- Closes the slit through which a time-of-flight range sensor looks forward out of a serving robot's base.
- Datum: the centre of the slit, on the wall's outer face.
- Slit: 76 x 8 mm with round ends, lying level. The wall is 3 mm ABS. It is part of a cone, 213 mm in radius at the slit, and leans back 15° towards the top. The cone ends at a fold, 5 mm below the datum in the middle and 2.7 mm below it at 34 mm to either side, so that it runs into the slit's lower edge from 23 mm outward. From there the wall is 2.5 mm thick and runs outward and down at 35° to the level; the fold is rounded to 4 mm outside and 7 mm inside.
- Sensor: its front face, 44 mm wide and 16 mm high, is 13 mm behind the datum, with two 8 mm apertures 16 mm apart.
- The window goes in from inside the wall.
- It must hide the sensor, keep splashes out, and stay within the wall's outer surface so that nothing catches on it.
- Loads: cleaning cloths and the odd shoe.
- 2,000 a year.

The window has to follow a leaning cone, so a flat pane would leave a wedge-shaped gap. I mould it in polycarbonate, which takes a kick, in a polished tool. The colour is dark to hide the sensor; the grade's transmission at the sensor's wavelength has to be checked.

The pane fills the slit with 0.25 mm of play all round. Its face lies 1.5 mm below the wall's surface. Behind the wall a 1.5 mm flange reaches 3.5 mm past the slit on every side. It gives the adhesive a land and stops the pane being pushed out. A shoe pushes the pane inward, and there the adhesive alone holds it. Flange and pane share one back face, at least 5 mm clear of the sensor.

Along its lower edge and lower corners, where the wall folds outward, the flange's front follows the inside of the wall, up to 4.5 mm further forward than the cone. A flange that kept to the cone would stand 1.1 mm off the wall at its lower edge in the middle and 2.5 mm off at 34 mm to either side, so the adhesive would have no proper land there and splashes could get in. At the fold the flange's front is rounded to 5 mm, against the wall's 7 mm, which leaves 0.1 mm for the adhesive.

Two shallow lens shapes, each 8 mm wide and 27 mm from the middle, stand 0.8 mm out of the pane and still end 0.7 mm below the wall's surface. The middle stays plain: a lens shape 12 mm wide would reach 2 mm across each of the sensor's apertures, where its edge would scatter the light. The mould parts along the middle of the flange's thickness, so the line stays hidden.

The part in build123d (millimetres):

```python
"""Slit window.

The origin lies on the floor under the middle of the robot's base, with z up and the front towards -y.
The centre of the slit, on the wall's outer face, is at (0, -213, 122).
"""

import math
from build123d import *

WALL = 3
DRAFT = 1
PLAY = 0.25  # round a pane or panel that is set into a moulding
SLIT_W, SLIT_H, SLIT_Z, SLIT_PANE = 76, 8, 122, 1.5
SLIT_R, SLIT_LEAN = 213, 15  # the recessed wall that the slit lies in
SLIT_LENSES, SLIT_LENS_H = [(-27, 8, 3), (27, 8, 3)], 0.8  # x, width and height of each, clear of the sensor's apertures; how far they stand out of the pane
SKIRT_R = 235  # the recess round the slit is drawn from here inward
RECESS_W, RECESS_Z, RECESS_FLANK, RECESS_CORNER_R = 124, 102.5, 35, 30  # its lower flank is the wall under the fold
FOLD_R = 5  # of the flange's front at the fold; the wall's inside has 7
FLANGE_BACK = (1.31, -0.92)  # y and z from the flange's front to its back: 1.5 square to the wall, above the fold and below it


def slope(degrees):
    return math.tan(math.radians(degrees))


def across(y, way=-1):
    """The upright plane at y that looks forward (-1) or back (1); its second axis points up."""
    return Plane((0, y, 0), x_dir=(-way, 0, 0), z_dir=(0, way, 0))


def outline(plane, *corners):
    """A closed outline through corners (u, v); a third number rounds that corner."""
    with BuildSketch(plane) as sketch:
        Polygon(*(corner[:2] for corner in corners), align=None)
        for u, v, *radius in corners:
            if radius and radius[0]:
                fillet(sketch.vertices().sort_by_distance((u, v, 0))[0], radius[0])
    return sketch.sketch


def stadium(plane, width, height, at=(0, 0)):
    with BuildSketch(plane) as sketch:
        with Locations(at):
            SlotOverall(max(width, height), min(width, height), rotation=90 * (height > width))
    return sketch.sketch


def slit_wall(inset):
    """The cone that the front slit lies in."""
    reach, r = 50, SLIT_R - inset / math.cos(math.radians(SLIT_LEAN))
    with BuildPart() as cone:
        with Locations((0, 0, SLIT_Z)):
            Cone(r + reach * slope(SLIT_LEAN), r - reach * slope(SLIT_LEAN), 2 * reach)
    return cone.part


def recess_inside():
    """The recess round the slit, grown by the wall: it ends on the inside of the wall, above the fold and below it."""
    low, half, corner_r = RECESS_Z - WALL, RECESS_W / 2 + WALL, RECESS_CORNER_R + WALL
    with BuildPart() as recess:
        extrude(outline(across(-SKIRT_R, 1), (half, low, corner_r), (half + 8, low + 70), (-half - 8, low + 70), (-half, low, corner_r)), 40, taper=RECESS_FLANK)
        add(slit_wall(WALL), mode=Mode.SUBTRACT)
        floor = recess.faces().filter_by(GeomType.CONE).sort_by(SortBy.AREA)[-1]
        fillet(floor.edges().filter_by(lambda edge: edge.bounding_box().min.Z < SLIT_Z + 20), FOLD_R)
    return recess.part


def slit_opening(grow=0):
    with BuildPart() as opening:
        extrude(stadium(across(20 - SLIT_R), SLIT_W + 2 * grow, SLIT_H + 2 * grow, (0, SLIT_Z)), 70)
    return opening.part


with BuildPart() as flange:  # its front follows the inside of the wall, round the fold under the slit
    add(slit_opening(3.5))
    add(slit_wall(-WALL), mode=Mode.INTERSECT)
    add(recess_inside(), mode=Mode.SUBTRACT)
with BuildPart() as lenses:
    for x, width, height in SLIT_LENSES:
        extrude(stadium(across(8 - SLIT_R), width, height, (x, SLIT_Z)), 10, taper=DRAFT)
    add(slit_wall(WALL - SLIT_PANE - SLIT_LENS_H), mode=Mode.INTERSECT)
with BuildPart() as window:
    add(slit_opening(-PLAY))
    add(slit_wall(WALL - SLIT_PANE), mode=Mode.INTERSECT)
    add([flange.part, lenses.part])
    add(Pos(0, *FLANGE_BACK) * recess_inside(), mode=Mode.INTERSECT)  # the back that flange and pane share

result = window.part
```
